Heaviest loaded of the loose gears in a micro servo, this one takes the drive in on a large wheel and passes it on from a small pinion. It turns freely on a fixed 1.0 mm steel pin, at up to 270 rpm.

Heights in mm from its underside; both mates share one axis, 5.6 from the pin; pressure angle 20°:
- Driver: acetal, 9 teeth, module 0.28, shift +0.5, height −0.3 to 2.3. Reduction 10:3.
- Driven wheel: acetal, 24 teeth, module 0.34, shift −0.02, height 2.3 to 6.3. Reduction 3:1.
- Below, another gear's end at 0. Above, a fixed pad at 6.55.
- Room: radius 4.9 up to 3.3, then 2.05.

The pinion's teeth carry 26 N at the rated load and 42 N at a hard stall. Greased, 0 to 40 °C. Yearly quantity: 100,000.

Strength at the pinion's roots decides this gear. Its eight teeth run past the whole 4 mm face of the driven wheel, and a shift of +0.4 module thickens their roots. About 0.6 mm of wall remains round the 1.03 mm bore. Allowing for that thin wall, I estimate some 53 MPa at the rated 26 N, against about 65 MPa for acetal. A hard stall raises that to about 85 MPa, which may strip the teeth, so it must be tested.

Acetal is the stiff, low-friction choice, and holds its size in damp air. The gear is moulded with both sets of teeth and the bore in one mould half, so they share one centre.

The wheel has 30 teeth on a 2 mm face, 0.3 mm under the driven wheel. A relief 0.6 mm deep in its underside thins the web and hides three gates. Overall height is 6.4 mm, which leaves 0.15 mm of float under the pad.

CAD program (FreeCAD, mm):

```python
"""Third gear."""

import math
import FreeCAD as App
import Part
from FreeCAD import Vector

LEAD_IN = 0.15  # chamfer of bores and shaft ends
DECK_Z = 14.3  # floor under the gear train; this and STOP_Z, the pad above this gear, are heights above the servo's base
STOP_Z = 23.5
WHEEL_3 = dict(module=0.28, count=30, shift=-0.09, tip_d=8.98, foot_d=8.04)
PINION_4 = dict(module=0.34, count=8, shift=0.4, tip_d=3.62, foot_d=2.56)
PRESSURE_ANGLE = 20
FACE_1 = 0.8
FACE_2 = 1.05
FACE_3 = 2.0
THRUST_RING, END_BEVEL = 0.35, 0.1  # each gear bears on a ring round its bore, and the ends of its pinion's teeth fall away from it
RELIEF_INNER_D, RELIEF_OUTER_D = 3.4, 6.6  # the webs are relieved from below, and hold the gates' scars
RELIEF_3 = 0.6
DECK_GAP, WHEEL_GAP, END_PLAY = 0.2, 0.3, 0.15  # a stack that floats up still clears the other's wheels
RUNNING_PLAY = 0.03  # bores and seats are moulded on ground core pins
GEAR_1_Z = DECK_Z + DECK_GAP
GEAR_2_Z = GEAR_1_Z + FACE_1 + WHEEL_GAP
GEAR_3_Z = GEAR_2_Z + FACE_2 + WHEEL_GAP
PIN_D = 1.0

ORIGIN, Z_AXIS = Vector(0, 0, 0), Vector(0, 0, 1)


def polar(radius, degrees):
    return Vector(radius * math.cos(math.radians(degrees)), radius * math.sin(math.radians(degrees)), 0)


def edges_at(shape, height):
    """The edges of a part that lie flat at one height."""
    return [e for e in shape.Edges if abs(e.BoundBox.ZMin - height) < 1e-4 and e.BoundBox.ZLength < 1e-4]


def rims_at(shape, height, diameter):
    """The circular edges of one diameter at one height."""
    return [e for e in edges_at(shape, height)
            if isinstance(e.Curve, Part.Circle) and abs(2 * e.Curve.Radius - diameter) < 1e-3]


def gear_outline(teeth, gap_at):
    """Involute teeth, each gap one round that is tangent to both flanks; gap_at: the angle at which one gap is centred."""
    pressure = math.radians(PRESSURE_ANGLE)
    count = teeth["count"]
    base_r = teeth["module"] * count / 2 * math.cos(pressure)
    foot_r, tip_r = teeth["foot_d"] / 2, teeth["tip_d"] / 2
    at_base = (math.pi / 2 - 2 * teeth["shift"] * math.tan(pressure)) / count - math.tan(pressure) + pressure
    radii = [foot_r + (tip_r - foot_r) * (k / 4) ** 2 for k in range(5)]
    rolls = [math.acos(base_r / radius) for radius in radii]
    points = [polar(radius, math.degrees(at_base + math.tan(roll) - roll)) for radius, roll in zip(radii, rolls)]
    slopes = [at_base + math.tan(roll) for roll in (rolls[0], rolls[-1])]

    curve = Part.BSplineCurve()
    curve.interpolate(Points=points,
                      InitialTangent=polar(1, math.degrees(slopes[0])),
                      FinalTangent=polar(1, math.degrees(slopes[1])))
    flank = curve.toShape()

    foot, tip = points[0], points[-1]
    bottom = Vector(foot.x - foot.y * (1 - math.sin(slopes[0])) / math.cos(slopes[0]), 0, 0)
    gap_round = Part.Arc(Vector(foot.x, -foot.y, 0), bottom, foot).toShape()

    pitch = 360 / count
    tip_at = math.degrees(math.atan2(tip.y, tip.x))
    land = Part.Arc(tip, polar(tip_r, pitch / 2), polar(tip_r, pitch - tip_at)).toShape()
    next_flank = flank.mirror(ORIGIN, Vector(0, 1, 0)).rotated(ORIGIN, Z_AXIS, pitch)

    edges = []
    for k in range(count):
        for edge in (gap_round, flank, land, next_flank):
            edges.append(edge.rotated(ORIGIN, Z_AXIS, gap_at + k * pitch))
    return Part.Face(Part.Wire(edges))


def pinion_outline(teeth, mate_at):
    """A pinion with a tooth toward its wheel."""
    return gear_outline(teeth, mate_at + 180 / teeth["count"])


wheel = WHEEL_3
wheel_mate_at = 0
face = FACE_3
relief = RELIEF_3
pinion = PINION_4
pinion_mate_at = 0
height = STOP_Z - END_PLAY - GEAR_3_Z
shaft_d = PIN_D

wheel_teeth, pinion_teeth = gear_outline(wheel, wheel_mate_at), pinion_outline(pinion, pinion_mate_at)
bore, beyond_tips = shaft_d + RUNNING_PLAY, pinion["tip_d"] / 2 + END_BEVEL

gear = wheel_teeth.extrude(Vector(0, 0, face))
gear = gear.fuse(pinion_teeth.translated(Vector(0, 0, face)).extrude(Vector(0, 0, height - face))).removeSplitter()
gear = gear.cut(Part.makeCylinder(bore / 2, height + 2, Vector(0, 0, -1)))
gear = gear.makeChamfer(LEAD_IN, rims_at(gear, 0, bore))

# The teeth's ends fall away from the thrust ring
bevel = Part.Face(Part.makePolygon([
    Vector(bore / 2 + THRUST_RING, 0, height),
    Vector(beyond_tips, 0, height - END_BEVEL),
    Vector(beyond_tips, 0, height),
    Vector(bore / 2 + THRUST_RING, 0, height),
]))
gear = gear.cut(bevel.revolve(ORIGIN, Z_AXIS, 360))

# Relieved web
web = Part.makeCylinder(RELIEF_OUTER_D / 2, relief).cut(Part.makeCylinder(RELIEF_INNER_D / 2, relief))
gear = gear.cut(web)
gear = gear.makeFillet(0.75 * relief, edges_at(gear, relief))

result = gear
Part.show(result)
```
